- Lower cover round the nose of a warehouse robot; it hides castors and wiring and takes scuffs.
- Datum: x rearward from the drive axle, y from the centreline, z from the floor.
- Four M4 posts end at z 142, at (-182, ±168) and (-140, ±185).
- A lidar 54 mm in diameter rises through the top at (-283, 0) and scans above z 155.
- The steel tub rises through it: outer faces at y ±105, front at x -219.
- The charging plate in the nose must stay open to the dock: half width 89 mm at z 58, narrowing to 64 at z 85, then 44 up to z 96.
- Tyres of 200 mm, centred at x 0, z 100, move 11 mm up and 2 mm down.
- A bumper below reaches z 57; the cover above begins at z 146.
- Comes off for service without removing the lidar.
- 300 a year.

This is a shell nearly half a metre wide, needed 300 times a year. That suits a thermoforming plug better than an injection mould. ABS takes scuffs and forms well; the wall is 3 mm.

The shell is widest at its lower edge and draws in toward the top, so it releases from the plug. It fills the height from z 58 to 145, with 1 mm to the bumper and to the cover above.

The router then cuts the openings. A 58 mm hole leaves 2 mm round the lidar. The top is open to the rear, with 3 mm beside the tub, so once the covers above are off, this one lifts and slides off forward. The nose has a tapered notch at least 3 mm wider than the charging plate on each side. The rear edges follow the tyres and stay over 7 mm away throughout their travel.

Four 5.5 mm holes give the M4 screws play for the sheet's shrinkage.

CAD program (build123d, mm):

```python
"""Front cover."""

import functools
import math
from build123d import *

SIDES = (-1, 1)  # left, right
SKIN = 3
COVER_HOLE = 5.5
LIDAR_HOLE = 58
APRON_ROWS = [  # z and half outline of the front cover
    (58, [(-90, 238), (-160, 236), (-225, 222), (-282, 193), (-312, 148), (-328, 100), (-336, 52), (-338, 0)]),
    (87, [(-90, 237), (-152, 236), (-208, 223), (-257, 193), (-290, 148), (-321, 98), (-334, 51), (-336, 0)]),
    (116, [(-90, 237), (-144, 236), (-192, 224), (-229, 193), (-260, 146), (-307, 92), (-330, 49), (-333, 0)]),
    (145, [(-90, 236), (-136, 236), (-176, 224), (-203, 192), (-228, 142), (-283, 82), (-320, 46), (-327, 0)])]
APRON_LOW = APRON_ROWS[0][0]
APRON_EDGE = [(-400, APRON_LOW), (-100, APRON_LOW), (-111, 92), (-114, 130), (-130, 150)]
APRON_OPENING = [(-90, 108), (-228, 108, 11)]
CHARGE_NOTCH = [(98, 52), (56, 98)]  # y, z
APRON_SCREWS = [(x, s * y) for x, y in ((-182, 168), (-140, 185)) for s in SIDES]
LIDAR_X = -283
CUT = Mode.SUBTRACT


def outline(corners):
    """A face from its corners: (x, y), or (x, y, radius) where it is rounded."""
    points, legs, edges = [Vector(c[0], c[1]) for c in corners], [], []
    for k, (p, c) in enumerate(zip(points, corners)):
        a, b = (points[k - 1] - p).normalized(), (points[(k + 1) % len(points)] - p).normalized()
        r, half = c[2] if len(c) > 2 else 0, math.acos(max(-1, min(1, a.dot(b)))) / 2
        legs.append((p + a * (r / math.tan(half)), p + (a + b).normalized() * (r / math.sin(half) - r), p + b * (r / math.tan(half))) if r else (p, p, p))
    for (start, middle, end), (following, _, _) in zip(legs, legs[1:] + legs[:1]):
        if (end - start).length > 1e-6:
            edges.append(Edge.make_three_point_arc(start, middle, end))
        if (following - end).length > 1e-6:
            edges.append(Edge.make_line(end, following))
    face = Face(Wire(edges))
    return face if face.normal_at().Z > 0 else outline(corners[::-1])


def mirrored_y(half):
    return half + [(x, -y, *r) for x, y, *r in half[::-1] if y]


def mirrored_x(half):
    return half + [(-x, y, *r) for x, y, *r in half[::-1] if x]


def prism(face, axis, low, high, taper=0):
    """A face extruded from low to high. Its coordinates are (y, z) along "x", (x, z) along "y" and (x, y) along "z"."""
    plane, way = {"x": (Plane.YZ, 1), "y": (Plane.XZ, -1), "z": (Plane.XY, 1)}[axis]
    with BuildPart() as solid:
        with BuildSketch(plane.offset(way * low)):
            add(outline(face) if isinstance(face, list) else face)
        extrude(amount=way * (high - low), taper=taper)
    return solid.part


def rods(centres, d, axis, low, high, taper=0):
    """Round bars at the centres, to add as bosses or to cut as holes."""
    with BuildSketch() as circles:
        with Locations(*centres):
            Circle(d / 2)
    return prism(circles.sketch, axis, low, high, taper)


def beyond(edge, z):
    """The side view between a trimmed edge and the height z."""
    return [*edge, (edge[-1][0], z), (edge[0][0], z)]


@functools.cache
def apron_skin(inset):
    rings = [[Vector(x, y, z) for x, y in mirrored_y(half)] for z, half in APRON_ROWS]
    rings.insert(0, [a + (a - b) * 0.7 for a, b in zip(*rings[:2])])
    with BuildPart() as skin:
        for ring, under, over in zip(rings, rings[:1] + rings, rings[1:] + rings[-1:]):
            curve, points = Edge.make_spline(ring), []
            for k in range(41):
                p, along = curve @ (k / 40), curve % (k / 40)
                inward = Vector(-along.Y, along.X)
                rise = Edge.make_spline(over) @ (k / 40) - Edge.make_spline(under) @ (k / 40)
                p += inward * (inset * math.hypot(1, rise.dot(inward) / rise.Z))
                points.append((p.X, p.Y))
            with BuildSketch(Plane.XY.offset(ring[0].Z)):
                with BuildLine():
                    Spline(*points)
                    Line(points[-1], points[0])
                make_face()
        loft()
        if inset:
            split(bisect_by=Plane.XY.offset(APRON_ROWS[-1][0] - inset), keep=Keep.BOTTOM)
        fillet(skin.faces().sort_by(Axis.Z)[-1].edges().sort_by(Edge.length)[-1], 5 - inset)
    return skin.part


with BuildPart() as cover:
    add(apron_skin(0))
    add(prism(beyond(APRON_EDGE, 200), "y", -300, 300), mode=Mode.INTERSECT)
    add(apron_skin(SKIN), mode=CUT)
    add(prism(mirrored_y(APRON_OPENING), "z", 120, 200), mode=CUT)
    add(prism(mirrored_x(CHARGE_NOTCH), "x", -400, -290), mode=CUT)
    add(rods([(LIDAR_X, 0)], LIDAR_HOLE, "z", 130, 200), mode=CUT)
    add(rods(APRON_SCREWS, COVER_HOLE, "z", 130, 200), mode=CUT)

result = cover.part
```
